This handle drives one blade of sprung garden snips. Datum: pivot centre on the blade's inner face; x to the tail, y away from the other handle, z out through the blade.

- Blade: z = 0 to 1.8. Its tang runs to x = 92, mostly y = 6.5 to 13, with a 2.4 mm hole at (21, 12.9). A tooth on its heel, out to radius 15.1, stops on the other half's nose as the snips open; back it.
- Screw head: 6 mm across, up to z = 5.
- Spring: 7 mm outside, 14 N, seated at (22.4, 7.2). It leans 0 to 20.5 degrees as the snips open.
- The other half's tooth sweeps z < 0 out to radius 15.1. Stop it at y = 2.7, x = 13.6 to 15.
- Closing stop: meet the other half's post, which reaches y = 0 at x = 47.8 to 50.4; 152 N.
- Lock: a slider 8 mm long, reaching up to y = 4.75, centred at x = 43.8 (free) or 38.2 (locked). Its lips, 3 mm apart with nibs 2.3 mm apart, pull at y = 2.8 with 8 N.
- A soft grip covers back and tail.

Hand load 100 N at x = 75. Sap, alcohol. 200,000 yearly.

The steel tang carries the bending, so the handle can be a tough, cheap plastic that stands sap and alcohol: polypropylene, injection moulded round the blade. It locks through the tang's hole. Channels on the inner side thin the heavy sections.

A cheek covers the pivot, with a 6.4 mm well for the screw head. A nose below the blade plane meets the tooth at y = 2.7. The spring pocket is 7.4 mm across and flares toward the pivot. Its floor tilts 10 degrees, half of the spring's lean.

For the lock, a flange 4.4 mm wide gives each lip 0.7 mm to hold. It ends at x = 39.3, 0.5 mm short of the free slider, and its 1.6 mm web passes between the nibs. The stop post starts at x = 48.3, clear of the slider.

Under the grip the body steps down to a tongue, 5.6 mm thick at its front end, 4.2 mm from there on, where the groove takes off its underside, and 3 mm at the tail, with a 2 mm hole, a groove and three slots to key the soft material.

CAD program (CadQuery, mm):

```python
"""Upper handle."""

import cadquery as cq
from math import cos, dist, radians, sin, sqrt, tan

OPENING = 41
DRAFT = 1
HALF = 5.5  # half the thickness of a handle
HUB_R, HUB_ANGLE = 5.1, 36.5  # the cheek is a fan with a round point
HEEL_R, TOOTH_R, SWING_R = 12.8, 15.1, 15.6
NOSE_X, NOSE_Y = 13.6, 2.7  # the other half's tooth stops on this nose
LEDGE = 0.3  # bare steel round the cheek, for the mould to shut on
WELL_D = 6.4
PIVOT_D = 4
BLADE_T = 1.8
BLADE_L, TIP_R, POINT_ANGLE = 54, 0.5, 6.2
TANG = [(21, 17.5, 3), (32, 13, 5), (72, 13, 20), (92, 10.4, 1.3), (92, 7.4, 1.3), (68, 8.3, 20), (54, 6.5, 20),
        (34, 6.5, 20), (15.8, 9.4, 2.5), (15.8, 2.5, 1)]  # x, y, radius
ANCHOR_D, ANCHOR_AT = 2.4, (21, 12.9)  # the handle locks through the tang
SEAT_Y, INNER_Y, SHOULDER, TAIL = 0.8, 4.2, (21.2, 20), (111, 7.7)
SEAM = [(21, 21), (22.2, 17.7), (25, 14.4), (30, 12), (36, 11.4), (42, 11.8), (50, 13.2), (60, 14.4),
        (68, 14.7), (80, 13.8), (92, 11.4), (100, 7.8), (104, 4.7), (106, 2.5)]  # where the grip begins
TONGUES = {2.8: [(21, 11), (21, 18), (35, 14), (61, 14.4), (61, 11)],  # half thickness: outline under the grip
           1.5: [(55, 12), (55, 14.8), (70, 15.7), (90, 14.2), (108, 9.2), (108, 6.4), (101, 4.8), (88, 12)]}
KEY_D, KEY_AT = 2, (104.5, 7.8)  # the grip locks through the tongue
GROOVE_X, GROOVE_Y, GROOVE_Z, GROOVE_W = (26.5, 91), 9.6, -2.3, 1.8  # cores the wall beside the tang and keys the grip
FORKS, FORK_L, FORK_WALL = [(42, 11), (66, 11.5), (87, 9.8)], 1.5, 1.2  # x, y of the forks that hold the tang in the mould
PIN_D = 1.6  # pins press the tang into the last two forks
HOLLOWS = [[(28.8, 5.4), (32, 5.4)], [(57, 5.7), (68, 7.1), (92, 6.2), (95, 7.8), (100.5, 5.2)]]  # floors of the channels
HOLLOW_W = 5
SPRING_D = 7
POCKET_X, POCKET_Y, POCKET_D, FLOOR_TILT = 22.4, 7.2, SPRING_D + 0.4, 10  # the floor is square to the spring at half stroke
RELIEF_AT, RELIEF_L, RELIEF_W, RELIEF_Y = (22, -2), 3.7, 1.4, 14  # cores the shoulder beside the tang
MOUTH_X, MOUTH_L, MOUTH_W, COLLAR_WALL, COLLAR_Y = 21.2, 10.2, POCKET_D + 0.2, 0.5, 0.3
PLAY = 0.2
RAIL_X, POST_X, POST_L, POST_LEAN = 33, 47.8, 2.6, 1.3
FLANGE_Y, FLANGE_T, CATCH_L, END_WALL = 1.5, 1.1, 6.3, 0.8
POST_HALF = 4.3
FLANGE_HALF = 2.2
CATCH_HALF = 0.8
SLIDER_H = 9.5
HOOK_Y, BED_Y = FLANGE_Y + FLANGE_T, SLIDER_H / 2 + 0.3


def polar(r, angle):
    return r * cos(radians(angle)), r * sin(radians(angle))


def turned(point, angle):
    (x, y), (c, s) = point, polar(1, angle)
    return x * c - y * s, x * s + y * c


def flip(point):
    return point[0], -point[1]


def fan(offset, run):
    """A point of the cheek's outer edge, run mm on from the hub and moved out by offset."""
    return turned((run, HUB_R + offset), HUB_ANGLE)


def heel(r, offset=0):
    """Where the circle r about the pivot meets the cheek's inner edge."""
    return flip(fan(offset, sqrt(r**2 - (HUB_R + offset) ** 2)))


def tooth_face(x):
    """A point of the tooth's stop face, which lies on the other half's nose at x when the snips are open."""
    return turned((x, -NOSE_Y), -OPENING)


BACK, EDGE, BAND, SEAT = (0.3, 0.8), (0.15, 2), (1.3, 3), (1, 6)
EDGE_W = 0.9
OUTLINE = [
    # rippled back, tail and finger hook
    [(SHOULDER, (20.5, 17.8), BACK), ((24.5, 18.5), (23.5, 16), BACK), ((27.3, 17.8), (26.3, 14.8), BACK),
     ((29.7, 16.7), (29, 13.8), BACK), ((32, 16.6), (31.5, 13.2), BACK), ((34.7, 15.7), (34.5, 12.7), BACK),
     ((37, 15.9), (37, 12.4), BACK), ((39.7, 15.3), (39.7, 12.2), BACK), ((42, 15.9), (42, 12.1), BACK),
     ((44.4, 15.4), (44.4, 12), BACK), ((47, 16.1), (47, 12), BACK), ((49, 16), (49, 12.1), BACK),
     ((51.5, 16.3), (51.5, 12.2), BACK), ((55, 16.7), (55, 12.3), BACK), ((70, 17.2), (70, 12.7), BACK),
     ((85, 16.5), (85, 12), BACK), ((98, 14.2), (97, 10.3), BACK), ((106, 11.6), (104, 8.8), BACK),
     ((109.7, 9.6), (106.2, 8), BACK), (TAIL, (106.6, 7.6), BACK), ((109.7, 5.7), (106.2, 7.2), BACK),
     ((105.5, 4), (103.5, 6.4), (0.6, 1.2)), ((100, 2.4), (99.7, 5.9), BAND), ((95.5, 1.9), (96.5, 7), BAND),
     ((92.5, 2.8), (93.5, 8.3), BAND), ((90, 3.9), (90.5, 9.1), BAND), ((87.5, INNER_Y), (87.5, 9.4), BAND)],
    # inner edge, and the step up to the spring seat
    [((85, INNER_Y), (85, 9.4), BAND)],
    [((32, INNER_Y), (32, 9.4), BAND), ((30, 4.1), (29.5, 9.3), BAND), ((28.3, 3.3), (27.3, 9.1), (1.2, 4)),
     ((27.4, 1.9), (25.3, 8.8), (1.1, 5))],
    [((26.9, SEAT_Y), (24, 8.5), SEAT), ((23, SEAT_Y), (20.3, 7), SEAT), ((19.5, SEAT_Y), (17.3, 4.4), (0.5, 4.5))],
    [((16, SEAT_Y), (15.3, SEAT_Y + EDGE_W), EDGE)],
    # cheek: heel, inner edge, hub, outer edge
    [((HEEL_R, SEAT_Y), (HEEL_R - EDGE_W, SEAT_Y + EDGE_W), EDGE), (polar(HEEL_R, -30), polar(HEEL_R - EDGE_W, -30), EDGE)],
    [(heel(HEEL_R), heel(HEEL_R - EDGE_W, -EDGE_W), EDGE)],
    [(flip(fan(0, 0)), flip(fan(-EDGE_W, 0)), EDGE), ((-HUB_R, 0), (EDGE_W - HUB_R, 0), EDGE)],
    [(fan(0, 0), fan(-EDGE_W, 0), EDGE)],
    # shoulder
    [(fan(0, 18), fan(-1.5, 18), (0.2, 1.4)), (fan(0, 22), fan(-1.8, 22), (0.25, 1.1)), ((18.8, 19.6), (19, 17.5), BACK)],
]
APEX_X = TIP_R - BLADE_L - TIP_R / sin(radians(POINT_ANGLE))
ROOT_X = (((HUB_R + LEDGE) / cos(radians(HUB_ANGLE)) + APEX_X * tan(radians(POINT_ANGLE)))
          / (tan(radians(POINT_ANGLE)) - tan(radians(HUB_ANGLE))))
ROOT = ROOT_X, (ROOT_X - APEX_X) * tan(radians(POINT_ANGLE))
BLADE = [(APEX_X, 0, TIP_R), (*ROOT, 6), (*fan(LEDGE, SWING_R), 3), *TANG,
         (HEEL_R + LEDGE, 1, 1), (*polar((HEEL_R + LEDGE) / cos(radians(24)), -24), HEEL_R),
         (*tooth_face(HEEL_R), 0.3), (*tooth_face(TOOTH_R - 0.25), 0.3), (*heel(TOOTH_R, LEDGE), 0.5), (*flip(ROOT), 6)]
FLOOR = cq.Plane(origin=(POCKET_X, POCKET_Y, 0), xDir=(*polar(1, -FLOOR_TILT), 0), normal=(*polar(1, -90 - FLOOR_TILT), 0))
MOUTH = cq.Plane(origin=(MOUTH_X, COLLAR_Y, 0), xDir=(1, 0, 0), normal=(0, -1, 0))


def rounded(workplane, corners):
    """An outline on the workplane from corners (x, y, radius)."""
    points = [cq.Vector(x, y) for x, y, _ in corners]
    outline = workplane
    for i, corner in enumerate(points):
        r = corners[i][2]
        back = (points[i - 1] - corner).normalized()
        ahead = (points[(i + 1) % len(points)] - corner).normalized()
        half = back.getAngle(ahead) / 2
        start = corner + back * (r / tan(half))
        outline = outline.lineTo(start.x, start.y) if i else outline.moveTo(start.x, start.y)
        if r:
            middle = corner + (back + ahead).normalized() * (r / sin(half) - r)
            outline = outline.threePointArc(middle, corner + ahead * (r / tan(half)))
    return outline.close()


def flared(outline, depth):
    """A core that widens with the draft, from its outline to depth along the workplane's normal."""
    wire = outline.val()
    wide = wire.offset2D(abs(depth) * tan(radians(DRAFT)), "intersection")[0]
    wide = wide.moved(cq.Location(outline.plane.zDir * depth))
    return cq.Workplane(obj=cq.Solid.makeLoft([wire, wide]))


def level(t):
    """The handle's outline at t, from 0 (rim) to 1 (crest)."""
    def point(rim, crest, conic):
        rim, crest, (drop, tight) = cq.Vector(*rim), cq.Vector(*crest), conic
        corner = rim + (crest - rim).normalized() * (HALF * tan(radians(2 * DRAFT))) + cq.Vector(0, 0, HALF - drop)
        a, b, c = (1 - t) ** 2, 2 * tight * t * (1 - t), t**2
        return (rim * a + corner * b + (crest + cq.Vector(0, 0, HALF)) * c) * (1 / (a + b + c))

    edges = []
    for stretch, following in zip(OUTLINE, OUTLINE[1:] + OUTLINE[:1]):
        rows = stretch + following[:1]
        points = [point(*row) for row in rows]
        if len(rows) > 3:
            run = [0.0]
            for a, b in zip(rows, rows[1:]):
                run.append(run[-1] + dist(a[0], b[0]))
            edges.append(cq.Edge.makeSpline(points, parameters=run))
        else:
            edges.append(cq.Edge.makeLine(*points) if len(rows) == 2 else cq.Edge.makeThreePointArc(*points))
    return cq.Wire.assembleEdges(edges)


def envelope():
    """Handle and grip as one smooth body."""
    upper = cq.Solid.makeLoft([level(sin(radians(angle)) ** 2) for angle in range(0, 91, 6)])
    return cq.Workplane(obj=upper).mirror("XY", union=True)


def hard_side():
    """The room that the hard plastic may take: all inside the seam, and the tongues under the grip."""
    lean = tan(radians(2 * DRAFT))
    inside = (
        cq.Workplane()
        .spline(SEAM)
        .lineTo(SEAM[-1][0], -SWING_R)
        .lineTo(-SWING_R, -SWING_R)
        .lineTo(-SWING_R, SEAM[0][1])
        .close()
    )
    room = cq.Workplane(obj=cq.Solid.extrudeLinear(inside.val(), [], cq.Vector(-lean, -lean, 1) * (HALF + 1)))
    for half, outline in TONGUES.items():
        tongue = rounded(cq.Workplane(origin=(0, 0, half)), [(*p, 1) for p in outline])
        room = room.union(flared(tongue, -half))
    key = cq.Workplane(origin=(*KEY_AT, -HALF)).circle(KEY_D / 2).extrude(2 * HALF)
    return room.cut(key).mirror("XY", union=True)


def groove():
    """What the mould's outer side core forms in a handle, and the grip fills."""
    slot = (
        cq.Workplane("XZ", origin=(sum(GROOVE_X) / 2, GROOVE_Y, GROOVE_Z))
        .slot2D(GROOVE_X[1] - GROOVE_X[0], GROOVE_W)
    )
    core = flared(slot, GROOVE_Y - SHOULDER[1])
    height = BLADE_T + FORK_WALL - GROOVE_Z
    for x, y in FORKS:
        fork = rounded(cq.Workplane("XZ", origin=(x, y, GROOVE_Z)),
                       [(-FORK_L / 2, 0, 0.5), (FORK_L / 2, 0, 0.5), (FORK_L / 2, height, 0.5), (-FORK_L / 2, height, 0.5)])
        core = core.union(flared(fork, y - SHOULDER[1]))
    return core


def channel(floor):
    """A channel on the inner side, with drafted walls and a round floor."""
    wide = HOLLOW_W / 2
    narrow = wide - 2 * SWING_R * tan(radians(DRAFT))
    walls = (
        cq.Workplane("YZ")
        .moveTo(-SWING_R, -wide)
        .lineTo(SWING_R, -narrow)
        .lineTo(SWING_R, narrow)
        .lineTo(-SWING_R, wide)
        .close()
        .extrude(TAIL[0])
    )
    profile = [(floor[0][0] - 0.2, -2, 0), *[(*p, 1) for p in floor], (floor[-1][0] + 0.2, -2, 0)]
    return (
        rounded(cq.Workplane(origin=(0, 0, -HALF)), profile)
        .extrude(2 * HALF)
        .intersect(walls)
        .edges()
        .filter(lambda e: abs(e.Center().z) > 1 and e.Center().y > 0)
        .fillet(0.7)
    )


def cores():
    """What the mould's inner side core forms in a handle."""
    # Channels on the inner side
    core = channel(HOLLOWS[0]).union(channel(HOLLOWS[1]))
    # Spring pocket, flared toward the pivot
    floor = cq.Workplane(FLOOR).slot2D(MOUTH_W, POCKET_D)
    mouth = cq.Workplane(MOUTH).slot2D(MOUTH_L, MOUTH_W)
    core = core.union(cq.Workplane(obj=cq.Solid.makeLoft([floor.val(), mouth.val()])))
    core = core.union(mouth.extrude(2))
    relief = cq.Workplane("XZ", origin=(RELIEF_AT[0], RELIEF_Y, RELIEF_AT[1])).slot2D(RELIEF_L, RELIEF_W)
    core = core.union(flared(relief, RELIEF_Y - POCKET_Y + 1))
    # Pins under the tang
    pins = (
        cq.Workplane("XZ", origin=(0, INNER_Y, 0))
        .pushPoints([(x, BLADE_T / 2) for x, _ in FORKS[1:]])
        .circle(PIN_D / 2)
        .extrude(INNER_Y - GROOVE_Y)
    )
    return core.union(pins)


def make_blade():
    """The flat of the blade and its tang, as the handle holds them."""
    return (
        rounded(cq.Workplane(), BLADE)
        .moveTo(0, 0)
        .circle(PIVOT_D / 2)
        .moveTo(*ANCHOR_AT)
        .circle(ANCHOR_D / 2)
        .extrude(BLADE_T)
    )


def swing(depth):
    """Outline of the room for the other half's heel and tooth, at depth under the blade."""
    grow = depth * tan(radians(DRAFT))
    r, left, low, high = SWING_R + grow, NOSE_X + grow, SEAT_Y - 0.2 + grow, NOSE_Y - grow
    start = (sqrt(r**2 - low**2), low)
    # the corner between the nose and the circle is rounded about this point
    x, y = sqrt((SWING_R - 0.4) ** 2 - (NOSE_Y + 0.4) ** 2), NOSE_Y + 0.4
    scale = r / (SWING_R - 0.4)
    return (
        cq.Workplane(origin=(0, 0, -depth))
        .moveTo(*start)
        .lineTo(NOSE_X + 1, low)
        .tangentArcPoint((left, SEAT_Y - 0.2 + 1), relative=False)
        .lineTo(left, NOSE_Y - 0.4)
        .tangentArcPoint((NOSE_X + 0.4, high), relative=False)
        .lineTo(x, high)
        .tangentArcPoint((x * scale, y * scale), relative=False)
        .threePointArc(polar(r, 90), (-r, 0))
        .threePointArc(polar(r, -90), start)
        .close()
        .val()
    )


def handle_body():
    """What the two handles share."""
    body = envelope().intersect(hard_side())
    # Room for the other half's heel and tooth to swing; the nose stands in it
    body = body.cut(cq.Workplane(obj=cq.Solid.makeLoft([swing(0), swing(HALF + 1)])))
    # Tooth, on that of the blade
    tooth = (
        cq.Workplane(origin=(0, 0, BLADE_T / 2))
        .moveTo(*tooth_face(HEEL_R - 2))
        .lineTo(*heel(HEEL_R - 2, -0.1))
        .lineTo(*heel(TOOTH_R - 0.5, -0.1))
        .lineTo(*tooth_face(TOOTH_R - 0.65))
        .close()
        .extrude(HALF - BLADE_T, taper=DRAFT)
    )
    body = body.union(tooth)
    # Collar of the spring pocket
    collar = cq.Workplane(MOUTH).slot2D(MOUTH_L + 2 * COLLAR_WALL, MOUTH_W + 2 * COLLAR_WALL).extrude(-2)
    body = body.union(collar)
    # Bed of the slider
    bed = cq.Workplane(origin=(RAIL_X + PLAY, 0, 0)).rect(POST_X + 1 - RAIL_X - PLAY, BED_Y, centered=False)
    for depth in (HALF, -HALF):
        body = body.cut(flared(bed, depth))
    return body


def rail(flange_l, web_half, post_x):
    """A web with a T-flange for the slider's lips, and behind it the post that stops the handles on the centre line."""
    back, root, sunk = POST_X + POST_L, BED_Y + 0.1, BED_Y + 2
    lock = (
        cq.Workplane()
        .moveTo(post_x, 0)
        .lineTo(back, 0)
        .lineTo(back + POST_LEAN, sunk)
        .lineTo(post_x, sunk)
        .close()
        .extrude(POST_HALF, taper=DRAFT)
        .edges()
        .filter(lambda e: 1 < e.Center().z < POST_HALF - 1)
        .fillet(0.6)
        .faces(">Z")
        .edges()
        .fillet(0.4)
    )
    web = [(FLANGE_Y + PLAY, 0, 0), (FLANGE_Y + PLAY, web_half, 0), (root, web_half, 0.5),
           (root, FLANGE_HALF, 0), (sunk, FLANGE_HALF, 0), (sunk, 0, 0)]
    flange = [(FLANGE_Y, 0, 0), (FLANGE_Y, FLANGE_HALF, 0.5), (HOOK_Y, FLANGE_HALF, 0), (HOOK_Y, 0, 0)]
    for profile, length in ((web, POST_X + 1 - RAIL_X), (flange, flange_l)):
        lock = lock.union(rounded(cq.Workplane("YZ", origin=(RAIL_X, 0, 0)), profile).extrude(length))
    return lock.mirror("XY", union=True)


def upper_blank():
    """The upper handle's outside, as the halves of its mould form it."""
    end_wall = (
        cq.Workplane(origin=(RAIL_X, HOOK_Y, -FLANGE_HALF))
        .box(END_WALL, BED_Y + 1 - HOOK_Y, 2 * FLANGE_HALF, centered=False)
    )
    # well for the screw's head
    well = cq.Solid.makeCone(WELL_D / 2, WELL_D / 2 + (HALF + 2) * tan(radians(DRAFT)), HALF + 2, cq.Vector(0, 0, -1))
    return (
        handle_body()
        .union(rail(CATCH_L, CATCH_HALF, POST_X + 0.5))  # this post clears the parked slider
        .union(end_wall)
        .cut(cq.Workplane(obj=well))
    )


blank = upper_blank()

result = blank.cut(cores()).cut(groove()).cut(make_blade())
```
